Please design the fixed inner half of a drone's rotor arm. We need 8,000 a year, and a low piece price counts for more than the last 40 g.

All distances run outward from the drone's centre.

- Two clamps, bore 40.1 mm and 10 mm wide, grip it at 80 and 140 mm. A 4 mm spring pin enters through the top of each.
- A circuit board's corner reaches out to 66 mm at the same height; stay clear of it.
- The hinge's socket, bore 40.2 mm, runs from 273 mm to a shoulder at 309 mm. It has 4.1 mm holes at 282 mm, on both sides and on top.
- An 8 mm hose in a 9.5 mm sleeve enters from below at a slant, through a rubber saddle whose opening is 31 mm long and 20 mm wide, centred at 105 mm.
- Leads and hose lie coiled inside and need a 33 mm bore.

The rotor lifts with up to 100 N at 660 mm. Spray and rinse water reach the outside.

Clamps and socket call for a 40 mm outside, and the coil for a 33 mm bore. A 1 mm wall leaves 38 mm. The worst section is at the outer clamp, where the pin's hole weakens the tube: 100 N x 520 mm / 1,050 mm³ is about 50 MPa, far below the yield of 7075-T6.

Carbon would save some 35 g of about 80 g, but costs more. Drawn aluminium tube only needs sawing, drilling in a jig and anodising.

The tube runs from 72 to 309 mm. That leaves 6 mm to the board, passes right through the inner clamp and ends on the socket's shoulder. Pin and rivet holes are 4.1 mm. The hose's hole is 20 mm across at 110 mm, as wide as the saddle's opening, so the slanting sleeve passes. It lies between the clamps, where the bending moment is about half its peak.

CAD program (build123d, mm):

```python
"""Inner tube."""

from typing import NamedTuple
from build123d import *

FOLD_R = 335  # centre to the fold's joint face
PITCH = {3: 0.5, 4: 0.7, 5: 0.8}
CLAMP_R = (80, 140)
HOSE_HOLE_D = 20
HOSE_HOLE_R = 110
INNER_D = 40
ARM_WALL = 1
INNER_START = 72
FORK_HEAD = 26
FORK_RIVET = -53
SPRING_PIN_D = 4
RIVET_D, RIVET_WAYS = 4, [(0, 1, 0), (0, -1, 0), (0, 0, 1)]
ON_FLOOR = (Align.CENTER, Align.CENTER, Align.MIN)
UP, DOWN = (0, 0, 1), (0, 0, -1)


class Bore(NamedTuple):
    """A hole from "at" along "along". kind: drill, ream, tap (blind, depth is the thread's) or tap through."""
    at: tuple
    along: tuple
    d: float
    depth: float
    kind: str = "drill"

    @property
    def drill_d(self):
        return self.d - PITCH[self.d] if self.kind.startswith("tap") else self.d

    @property
    def drill_depth(self):
        return self.depth + (3 * PITCH[self.d] if self.kind == "tap" else 0)


def drill(bores):
    """Cuts the holes into the part that is being built."""
    for b in bores:
        with Locations(Plane(origin=b.at, z_dir=b.along)):
            Cylinder(b.d / 2, b.depth, align=ON_FLOOR, mode=Mode.SUBTRACT)
            if b.kind == "tap":
                Cylinder(b.drill_d / 2, b.drill_depth, align=ON_FLOOR, mode=Mode.SUBTRACT)


def rivet_bores(x, d, wall):
    return [Bore((x, y * d / 2, z * d / 2), (0, -y, -z), RIVET_D + 0.1, wall + 1.5) for _, y, z in RIVET_WAYS]


INNER_END = FOLD_R - FORK_HEAD
INNER_BORES = [*rivet_bores(FOLD_R + FORK_RIVET, INNER_D, ARM_WALL), Bore((HOSE_HOLE_R, 0, -INNER_D / 2), UP, HOSE_HOLE_D, 8),
               *(Bore((r, 0, INNER_D / 2), DOWN, SPRING_PIN_D + 0.1, ARM_WALL + 1.5) for r in CLAMP_R)]
d = INNER_D
wall = ARM_WALL
start = INNER_START
end = INNER_END
bores = INNER_BORES

with BuildPart() as part:
    with BuildSketch(Plane.YZ.offset(start)):
        Circle(d / 2)
        Circle(d / 2 - wall, mode=Mode.SUBTRACT)
    extrude(amount=end - start)
    drill(bores)

result = part.part
```
